- Job: holds an ultrasonic distance sensor upright at the front of a small robot car, looking ahead.
- Stands between two decks whose facing surfaces are 40 mm apart; each deck is 1.6 mm thick. Datum: top of the lower deck, on the car's centre line.
- Both decks have slots 1.9 mm wide with 8 mm of straight length, centred 24 mm to each side.
- Sensor: two round cans of 16.2 mm, 26 mm apart, centred 16 mm above the datum. They look through the panel. Its board, 49 × 22 mm, has four M2 holes on 44 × 16 mm about the same centre.
- The decks are about 90 mm wide here.
- Load: light knocks from walls and fingers.
- It must go in without glue or screws of its own, and come out when the decks are parted.
- 2,000 a year.

The decks already trap this panel from above and below, so tabs are enough to hold it. I make it from 1.6 mm FR4, routed, which leaves 0.3 mm of play in the slots.

The body is 73 mm wide and 39.7 mm high, so the decks close on their pillars and not on the panel. Four tabs, 8 mm wide, reach through to the decks' outer faces. Their corners are chamfered 0.4 mm to find the slots. A router can't cut a sharp inside corner, so each tab's root has a 1.2 mm round relief on both sides that lets the shoulder seat flat.

The can holes are 16.8 mm, 0.3 mm clear all round, because the four 2.2 mm screw holes locate the sensor. A 17 × 7 mm slot lies above the cans, with 1.4 mm of laminate left between it and their holes.

CAD program (build123d, mm):

```python
"""Sonar panel. Lies in x and y; y = 0 is the top of the lower deck, and the body's foot is drawn 0.15 above it.
LOWER_TOP, SONAR_Z and PANEL_SLOT_Z are heights over the floor."""

from build123d import *

PCB = 1.6  # decks, panel and circuit boards
M2_HOLE = 2.2
ROUTED_PLAY = 0.3  # round what stands in a routed slot or hole
DECK_GAP = 40
LOWER_TOP = 21
PANEL_W = 73
TAB_X, TAB_W = 24, 8
SONAR_Z = 37
SONAR_PITCH = 26
SONAR_D = 16.2
SONAR_HOLES = (44, 16)
PANEL_SLOT, PANEL_SLOT_Z = (17, 7), 48.9

with BuildPart() as panel:
    with BuildSketch() as face:
        with Locations((0, DECK_GAP / 2)):
            Rectangle(PANEL_W, DECK_GAP - ROUTED_PLAY)
            with Locations((TAB_X, 0), (-TAB_X, 0)):
                Rectangle(TAB_W, DECK_GAP + 2 * PCB)
        chamfer([v for v in face.vertices() if abs(v.Y - DECK_GAP / 2) > DECK_GAP / 2 + 1], 0.4)  # leads the tabs in
        with Locations(*[(side * TAB_X + way * (TAB_W / 2 + 0.6), y) for side in (1, -1) for way in (1, -1) for y in (ROUTED_PLAY / 2, DECK_GAP - ROUTED_PLAY / 2)]):
            Circle(0.6, mode=Mode.SUBTRACT)  # router reliefs
        with Locations((0, SONAR_Z - LOWER_TOP)):
            with GridLocations(SONAR_PITCH, 0, 2, 1):
                Circle(SONAR_D / 2 + ROUTED_PLAY, mode=Mode.SUBTRACT)
            with GridLocations(*SONAR_HOLES, 2, 2):
                Circle(M2_HOLE / 2, mode=Mode.SUBTRACT)
        with Locations((0, PANEL_SLOT_Z - LOWER_TOP)):
            RectangleRounded(*PANEL_SLOT, 0.8, mode=Mode.SUBTRACT)
    extrude(amount=PCB)

result = panel.part
```
